Background: a three-pole, 660 V, 250 A knife switch has a housing of slices, clamped by two tie rods at 2 kN each. This slice lies between two poles, whose planes are 20 mm either side of its middle.

What it meets, measured from the rotor axis (front, up):
- a rotor with 32 mm hubs and 35.4 mm flanges
- blade pairs in each pole plane, 8.8 mm wide, sweeping 28.7 mm radius and seen from the front
- copper terminals 3 mm thick, centred on each pole plane; on one side this slice locates them, on the other it only presses them
- each terminal's neck, 24 mm wide, with two pegs 6 mm across and 1.6 mm high at (-12, 38.5) and (0, 38.5); the lower terminal is the same, turned half round
- tie rods in 5.5 mm tubes at (10.5, 36.5) and (-10.5, -36.5)
- arc chutes, if fitted, in seats 36.4 mm wide across each pole, at the front above the axis and at the back below it; without them the switch is operated off load

A conductor may pull its terminal with 427 N. Between poles, keep 8 mm through air and 12.5 mm over surfaces. Air should cool the copper. Yearly need: 60,000.

Terminals must be gripped without screws, so the joint does the work. On the locating side the pocket is 2.8 mm deep for 3 mm of copper. The neck stands 0.2 mm proud, and the tie rods clamp copper before the mouldings can touch. Holes of 6.2 mm take the pegs, which carry the pull: 427 / (2 × 6 × 1.6) = 22 MPa.

The material is BMC, which insulates and stays stiff when warm. It is compression moulded along the rotor axis, so every hollow opens toward a joint and tapers by at least 0.6°.

The rotor bore is 36 mm. Windows 11.4 mm wide, shared between neighbouring slices, let the blades swing out and show them. Vents 26 mm wide let air past the terminals and leave 14 mm of housing between them. Stepped seats for an arc chute, at front and back, and the hollows go deeper and leave walls of about 4 mm between poles. The rods' tunnels are 5.7 mm at the middle and widen outward, so the tubes line the slices up.

The model, in CadQuery:

```python
"""Inner section."""

from math import radians, tan
import cadquery as cq

POLE_PITCH = 40
DRAFT, BORE_DRAFT, PLAY, SLIDE_PLAY = 0.6, 1, 0.15, 0.25
TERMINAL_T = 3
TERMINAL_CORNER = 1.5
PALM_W = 25
FLARE = 4
CUT_BACK = 1.5
NECK_END = 47
NECK_BACK, NECK_FRONT = -PALM_W / 2 - FLARE, PALM_W / 2 - CUT_BACK
CONTACT_TIP, CONTACT_SHOULDER = 19.5, 31
ENTRY_EDGE = ((11, CONTACT_TIP), (PALM_W / 2, 22))
THROAT, BAY_AT, NECK_R = 24, 5.8, 4  # the neck swings round the tie rod with 72 mm2 of copper
BAY = ((BAY_AT, CONTACT_SHOULDER), (BAY_AT, 38), (NECK_FRONT, 45))
HEEL = ((BAY_AT - THROAT, 42), (BAY_AT - THROAT, 29), (-15, CONTACT_TIP))
PEG_D, PEG_H, PEG_PLAY, PEGS = 6, 1.6, 0.1, ((-12, 38.5), (0, 38.5))  # half-sheared keys in the solid housing
PINCH = 0.2  # the necks stand proud of their pockets, so that the tie rods clamp every terminal with 2 kN
BODY_D, BODY_H, BODY_CORNER = 42, 90, 4
BORE_D, BARREL_R = 36, 20.5
WINDOW_W, WINDOW_H, WINDOW_CORNER, SWEEP_R = 11.4, 48, 1, 29.5
SEAT_W, SEAT_FROM, SEAT_FLOOR = 36.4, 10.5, 17.5  # stepped seat for an arc chute
VENT_W, VENT_FLOOR, BRIDGE_FROM, BRIDGE_BACK, BRIDGE_CORNER = 26, 15, 30, -3, 4
RELIEF_W, RELIEF_TO = 16, 2
HOLLOW_BACK, HOLLOW_TOP, HOLLOW_CORNER, WEB = -12, 32.5, 1.5, 4
ROD_Y = 10.5
ROD_Z = 36.5
RODS = ((ROD_Y, ROD_Z), (-ROD_Y, -ROD_Z))
TUNNEL_D = 5.7


def drafted(outline, z0, z1, draft=DRAFT, edge=0):
    """A sketch's prism that narrows from z0 to z1, where its edge may be rounded."""
    prism = cq.Workplane("XY").placeSketch(outline).extrude(abs(z1 - z0), taper=draft)
    if edge:
        prism = prism.faces(">Z").edges().fillet(edge)
    if z1 < z0:
        prism = prism.mirror("XY")
    return prism.translate((0, 0, z0))


def cored_hole(d, length, draft=BORE_DRAFT, points=((0, 0),)):
    """The core of a hole that widens from the mould's parting at z = 0."""
    cone = cq.Solid.makeCone(d / 2, d / 2 + length * tan(radians(draft)), length)
    return cq.Workplane("XY").pushPoints(points).eachpoint(lambda loc: cone.moved(loc))


def terminal_neck():
    """The fixed contact and the neck, with a bay round the tie rod's boss."""
    tongue = (*ENTRY_EDGE, (PALM_W / 2, CONTACT_SHOULDER))
    points = (*tongue, *BAY, (NECK_FRONT, NECK_END), (NECK_BACK, NECK_END), *HEEL)
    neck = cq.Sketch().polygon([*points, points[0]])
    for corners, radius in ((tongue, TERMINAL_CORNER), (BAY + HEEL, NECK_R)):
        for corner in corners:
            neck = neck.vertices(cq.selectors.NearestToPointSelector((*corner, 0))).fillet(radius).reset()
    return neck


def body_outline():
    return cq.Sketch().rect(BODY_D, BODY_H).vertices().fillet(BODY_CORNER).reset()


def recess(to):
    """A rounded rectangle above the window, from the hollow's back."""
    bottom = WINDOW_H / 2
    return (
        cq.Sketch()
        .push([((HOLLOW_BACK + to) / 2, (bottom + HOLLOW_TOP) / 2)])
        .rect(to - HOLLOW_BACK, HOLLOW_TOP - bottom)
        .reset()
        .vertices()
        .fillet(HOLLOW_CORNER)
        .reset()
    )


def half_chamber(holds_terminals):
    """Half a pole, from the mould's parting at z = 0 up to the joint."""
    pole = POLE_PITCH / 2
    pad = pole - TERMINAL_T / 2
    joint = pad + TERMINAL_T - PINCH if holds_terminals else pad
    window = cq.Sketch().rect(2 * BODY_D, WINDOW_H).circle(SWEEP_R).clean()
    seat = (
        cq.Sketch()
        .push([(SEAT_FLOOR + BODY_D / 2, SEAT_FROM + BODY_H / 2)])
        .rect(BODY_D, BODY_H)
        .reset()
        .circle(BARREL_R, mode="s")
    )
    vent = (
        cq.Sketch()
        .polygon([
            (BRIDGE_BACK, SEAT_FROM), (BODY_D, SEAT_FROM), (BODY_D, BODY_H), (VENT_FLOOR, BODY_H),
            (VENT_FLOOR, BRIDGE_FROM), (BRIDGE_BACK - WEB, BRIDGE_FROM), (BRIDGE_BACK - WEB, WINDOW_H / 2),
            (BRIDGE_BACK, SEAT_FROM),
        ])
        .vertices(cq.selectors.NearestToPointSelector((VENT_FLOOR, BRIDGE_FROM, 0)))
        .fillet(BRIDGE_CORNER)
        .reset()
        .circle(BARREL_R, mode="s")
    )
    hollow = recess(BRIDGE_BACK)
    relief = recess(RELIEF_TO)

    cores = [
        drafted(outline, joint, pole - width / 2)
        for outline, width in ((seat, SEAT_W), (vent, VENT_W), (relief, RELIEF_W), (hollow, 2 * pole - WEB))
    ]
    if holds_terminals:
        pocket = cq.Sketch().face(terminal_neck().wires().val().offset2D(PLAY)[0])
        peg_holes = cq.Sketch().push(PEGS).circle(PEG_D / 2 + PEG_PLAY).reset()
        cores.append(drafted(pocket, joint, pad))
        cores.append(drafted(peg_holes, pad, pad - PEG_H - SLIDE_PLAY))

    half = drafted(body_outline(), 0, joint)
    half = half.cut(drafted(window, joint, pole - WINDOW_W / 2, edge=WINDOW_CORNER))
    for core in cores:
        half = half.cut(core).cut(core.rotate((0, 0, 0), (0, 0, 1), 180))
    return half.cut(cored_hole(TUNNEL_D, joint, DRAFT, RODS)).cut(cored_hole(BORE_D, joint))


left = half_chamber(True)
right = half_chamber(False)

result = left.mirror("XY").union(right)
```
